Each wheel unit of a robot base steers about an upright shaft. This part holds the shaft's bearings in the chassis plate. Datum: the plate's underside on the steering axis, z up.
- The plate is 8 mm thick with a 66 mm bore. Four M6 screws come down through it on a 78 mm circle and reach 12 mm below it.
- Two angular contact bearings, 30 x 55 x 13, with a 9 mm spacer between them, fill z = −7 to 28.
- A gear turns above: its face is at z = 31, and its 38 mm boss reaches down to 28. The shaft's 60 mm flange turns below, with its top at z = −13.
- Loads: 1,430 N upward along the shaft; radially 1,750 N at z = −18 and 1,370 N at z = 39. When the base is lifted, the wheel unit hangs from the bearings.
- At most 100 mm in diameter. Indoors; 400 a year.

Two bearings must share one axis, so the part is turned and their 55 mm seat is bored in a single cut. I use 6061-T6, anodised, for low mass.

The body fits the plate's bore with 0.03 mm of play, so the bore carries the radial load and the screws hold the flange against tilting. Its wall round the bearings is 5.5 mm. The 92 mm flange lies under the plate, so the wheel's upward force presses it home. At 12 mm thick it gives the M6 screws two diameters of thread and ends 1 mm above the shaft's flange.

A 2 mm lip at the top takes the 1,430 N: over π x 55 x 2 = 346 mm² that is 4 MPa in shear. Its 49 mm bore clears the gear's boss, and its top stays 1 mm below the gear. The bearings go in from below and are kept by a circlip, which carries only the hanging wheel.

CAD program (build123d, mm):

```python
"""Bearing housing. Its flange bears on the chassis plate from below, at z = 0."""

import math
from build123d import *

def sin(degrees):
    return math.sin(math.radians(degrees))


def cos(degrees):
    return math.cos(math.radians(degrees))


def ring(radius, count, start=0):
    return [(radius * cos(start + 360 * k / count), radius * sin(start + 360 * k / count)) for k in range(count)]


LEAD_IN = 0.5
PRESS = 0.01
SLIP = 0.03
CHASSIS_Z = 224
STEER_BEARING = (30, 55, 13)  # 7006 B, back to back: their load centres lie 57 apart
LOWER_Z, BEARING_GAP = 217, 9
UPPER_Z = LOWER_Z + STEER_BEARING[2] + BEARING_GAP
GEAR_Z = UPPER_Z + STEER_BEARING[2]
HOUSING_D, HOUSING_FLANGE, HOUSING_FOOT, HOUSING_LIP, HOUSING_SCREWS = 66, 92, 12, 49, ring(39, 4, 45)
STEER_CLIP = (58, 2, 2.15)


def broken(points):
    """A turned outline of (diameter, z) corners; a third number is the corner's chamfer."""
    outline = []
    for k, (d, z, *edge) in enumerate(points):
        if not edge:
            outline.append((d, z))
            continue
        for other in (points[k - 1], points[(k + 1) % len(points)]):
            share = edge[0] / math.hypot((other[0] - d) / 2, other[1] - z)
            outline.append((d + (other[0] - d) * share, z + (other[1] - z) * share))
    return outline


def half_section(points):
    with BuildSketch(Plane.XZ) as section:
        with BuildLine():
            Polyline(*[(d / 2, z) for d, z in broken(points)], close=True)
        make_face()
    return section.sketch


def holes(places, diameter, z=0):
    with Locations(*[(x, y, z) for x, y in places]):
        Hole(diameter / 2)


def top(z):
    return Plane.XY.offset(z)


SEAT = STEER_BEARING[1] - PRESS
HOUSING_TOP, CIRCLIP_Z = GEAR_Z + 2 - CHASSIS_Z, LOWER_Z - CHASSIS_Z
HOUSING_OUTSIDE = [(HOUSING_FLANGE, -HOUSING_FOOT, LEAD_IN), (HOUSING_FLANGE, 0, LEAD_IN), (HOUSING_D - SLIP, 0), (HOUSING_D - SLIP, HOUSING_TOP, 1)]
HOUSING_INSIDE = [(HOUSING_LIP, HOUSING_TOP), (HOUSING_LIP, GEAR_Z - CHASSIS_Z), (SEAT, GEAR_Z - CHASSIS_Z), (SEAT, -HOUSING_FOOT, LEAD_IN)]
CIRCLIP_SLOT = (CIRCLIP_Z - STEER_CLIP[2], CIRCLIP_Z)

with BuildPart() as housing:
    revolve(half_section(HOUSING_OUTSIDE + HOUSING_INSIDE), Axis.Z)
    with BuildSketch(top(CIRCLIP_SLOT[0])):
        Circle(STEER_CLIP[0] / 2)
    extrude(amount=STEER_CLIP[2], mode=Mode.SUBTRACT)
    holes(HOUSING_SCREWS, 6)

result = housing.part
```
